This arch spans one rotor of a small indoor quadcopter and keeps light knocks off the blades. The owner clips it on and off by hand.

Datum in mm: the rotor's axis, with z 0 at the supporting pins and x across the rotor.

- Pins at x ±23.3 run along y: 2.0 across, 4.7 long between 3.0 collars. A key 1.64 wide reaches 1.2 below each pin's centre.
- The blades sweep 55 across, between z 12.5 and 16; at the tips they reach z 15.1. The hub's top is at z 16.6.
- A second arch clips onto the crown from above, centred at z 25.8. Its clip has a bore of 2.0 along x, length 4.5 and mouth 1.6, and must not turn.
- Nothing above z 31.
- Finger touch: 1 N at blade height without reaching a blade.
- Every gram shortens the flight.
- 400,000 a year.

Everything lies in one plane, so the hoop moulds flat, with the clip bores along the pull and no slides. PA6 suits clips that open from 1.6 to 2.0 mm each time they go on.

The pins stand inside the blade circle, so a block 3.8 mm wide carries the rod outward from each clip. The rod bows to 30.05 mm from the axis, then turns a 10.95 mm corner into a flat arch. The least gap to the blade tips is about 1.2 mm.

At the crown, a 2.0 mm pin between collars takes the second arch, and a key below it fills that clip's mouth.

The touch target decides the 1.9 mm rod. A 1 mm rod would be lighter, but far too soft. As a cantilever from the block, one leg alone would give 3 × 1,500 MPa × 0.049 mm⁴ / (12.8 mm)³ = 0.1 N/mm. The arch ties it to the far leg; with both feet fixed, the whole frame in bending is about 2.5 times as stiff, 0.26 N/mm, so about 0.3 N would close the gap even on a rigid base. A small cone thickens each foot.

At 1.9 mm the rod is 13 times as stiff, about 3.4 N/mm, so 1 N bends it 0.29 mm, for about 0.22 g more. Beside the blades the added thickness lies on the outside, which keeps the gap. At the crown the rod's middle is at z 25.8, and the rod stays inside the 2.0 mm pin; at 2 mm the arch's curve would stand out of it, where the second arch clips on.

That leaves 1.2 − 0.29 = 0.9 mm. The designer of the guard that carries the pins is asked to let them and their mounts add no more than this at blade height under the same 1 N. The guard's rods are 1.2 mm at most, with under a sixth of this rod's stiffness, and run farther, so they will have to grow too. Until they do, the touch target isn't met.

The part in FreeCAD (millimetres):

```python
"""Full hoop."""

import math

import FreeCAD as App
import Part
from FreeCAD import Vector

RING_R = 23.3
COLLAR_D, COLLAR_L, COLLAR_TAPER, COLLAR_END_D = 3, 1.2, 0.7, 2.2
JOURNAL_D, JOURNAL_L, JOURNAL_KEY_H = 2, 4.7, 1.2  # inside the clips; a key fills the clip's mouth, so that it can't turn
HOOP_D, HOOP_R, HOOP_BOW_R, HOOP_H, HOOP_CORNER_R, HOOP_CROWN_R = 1.9, 29.65, 30.05, 25.8, 10.95, 94  # stiff enough for a finger's touch, yet inside the crown's pin along the arch's curve
CLIP_D, CLIP_L = 3.2, 4.5
CLIP_MOUTH, CLIP_FLARE, CLIP_SQUEEZE = 1.6, 2.2, 0.04
NECK_W, NECK_H, NECK_R, NECK_LIFT, NECK_EDGE = 3.8, 2.2, HOOP_BOW_R + HOOP_D / 2, 0.3, 0.3
HOOP_FOOT_D, HOOP_FOOT_H = 2.4, 1
X, Y, Z = Vector(1, 0, 0), Vector(0, 1, 0), Vector(0, 0, 1)


def both_sides(half):
    """A closed outline from its right half."""
    points = [*half, *((-x, y) for x, y in reversed(half))]
    return [*points, points[0]]


def rod(path, d):
    start = path[0]
    tangent = start.tangentAt(start.FirstParameter)
    circle = Part.Circle(start.valueAt(start.FirstParameter), tangent, d / 2)
    return Part.Wire(path).makePipeShell([Part.Wire(circle.toShape())], True, False)


def journal():
    """A keyed pin between two collars, along x, on which a hoop's clip snaps."""
    x = JOURNAL_L / 2
    pin = Part.makeCylinder(JOURNAL_D / 2, JOURNAL_L, Vector(-x, 0, 0), X)
    collar = Part.makeCylinder(COLLAR_D / 2, COLLAR_L, Vector(x, 0, 0), X)
    collar = collar.fuse(Part.makeCone(COLLAR_D / 2, COLLAR_END_D / 2, COLLAR_TAPER, Vector(x + COLLAR_L, 0, 0), X))
    key_w = CLIP_MOUTH + CLIP_SQUEEZE
    key = Part.makeBox(JOURNAL_L, key_w, JOURNAL_KEY_H, Vector(-x, -key_w / 2, -JOURNAL_KEY_H))
    return pin.multiFuse([collar, collar.rotated(Vector(), Z, 180), key]).removeSplitter()


def hoop_path():
    """Up from the clip in a bow that clears the blades, round a corner and over the rotor in a flat arch."""
    lean = math.asin((HOOP_BOW_R - HOOP_CORNER_R) / (HOOP_CROWN_R - HOOP_CORNER_R))
    corner_x = HOOP_BOW_R - HOOP_CORNER_R
    knee_z = HOOP_H - HOOP_CROWN_R + (HOOP_CROWN_R - HOOP_CORNER_R) * math.cos(lean)

    def on_corner(angle):
        return Vector(corner_x + HOOP_CORNER_R * math.cos(angle), 0, knee_z + HOOP_CORNER_R * math.sin(angle))

    # the bow is upright at the knee
    bulge = HOOP_BOW_R - HOOP_R
    bow_r = (bulge ** 2 + knee_z ** 2) / (2 * bulge)
    half = math.asin(knee_z / bow_r) / 2
    bow_middle = Vector(HOOP_BOW_R - bow_r * (1 - math.cos(half)), 0, knee_z - bow_r * math.sin(half))

    turn = math.pi / 2 - lean
    right = [Vector(HOOP_R, 0, 0), bow_middle, on_corner(0), on_corner(turn / 2), on_corner(turn)]
    left = [Vector(-p.x, 0, p.z) for p in reversed(right)]
    points = [*right, Vector(0, 0, HOOP_H), *left]
    return [Part.Arc(*points[i:i + 3]).toShape() for i in range(0, len(points) - 1, 2)]


def clip_opening():
    """Bore and flared mouth of a clip, open downward."""
    bore = Part.makeCylinder(JOURNAL_D / 2, 2 * CLIP_L, Vector(0, -CLIP_L, 0), Y)
    outline = both_sides([(CLIP_FLARE / 2, -CLIP_D / 2), (CLIP_MOUTH / 2, -JOURNAL_D / 2), (CLIP_MOUTH / 2, 0)])
    mouth = Part.Face(Part.makePolygon([Vector(x, CLIP_L, z) for x, z in outline]))
    return bore.fuse(mouth.extrude(Vector(0, -2 * CLIP_L, 0)))


def ring_clip():
    """The sleeve that snaps on the ring, and the block that carries the hoop outside the blades."""
    clip = Part.makeBox(NECK_R - RING_R, NECK_W, NECK_H, Vector(RING_R, -NECK_W / 2, NECK_LIFT - NECK_H / 2))
    corners = [e for e in clip.Edges if e.BoundBox.ZLength > NECK_H / 2 and e.CenterOfMass.x > NECK_R - 0.01]
    clip = clip.makeFillet(NECK_H / 2, corners)
    rims = [e for e in clip.Edges if e.BoundBox.ZLength < 0.01 and e.CenterOfMass.x > RING_R + 1]
    clip = clip.makeFillet(NECK_EDGE, rims)
    foot = Part.makeCone(HOOP_FOOT_D / 2, HOOP_D / 2 - 0.1, HOOP_FOOT_H + NECK_EDGE,
                         Vector(HOOP_R + 0.1, 0, NECK_LIFT + NECK_H / 2 - NECK_EDGE))
    sleeve = Part.makeCylinder(CLIP_D / 2, CLIP_L, Vector(RING_R, -CLIP_L / 2, 0), Y)
    clip = clip.multiFuse([foot, sleeve])
    return clip.cut(clip_opening().translated(Vector(RING_R, 0, 0))).removeSplitter()


def make_full_hoop():
    hoop = rod(hoop_path(), HOOP_D)
    clip = ring_clip()
    pin = journal().translated(Vector(0, 0, HOOP_H))
    return hoop.multiFuse([clip, clip.rotated(Vector(), Z, 180), pin]).removeSplitter()


result = make_full_hoop()
Part.show(result)
```
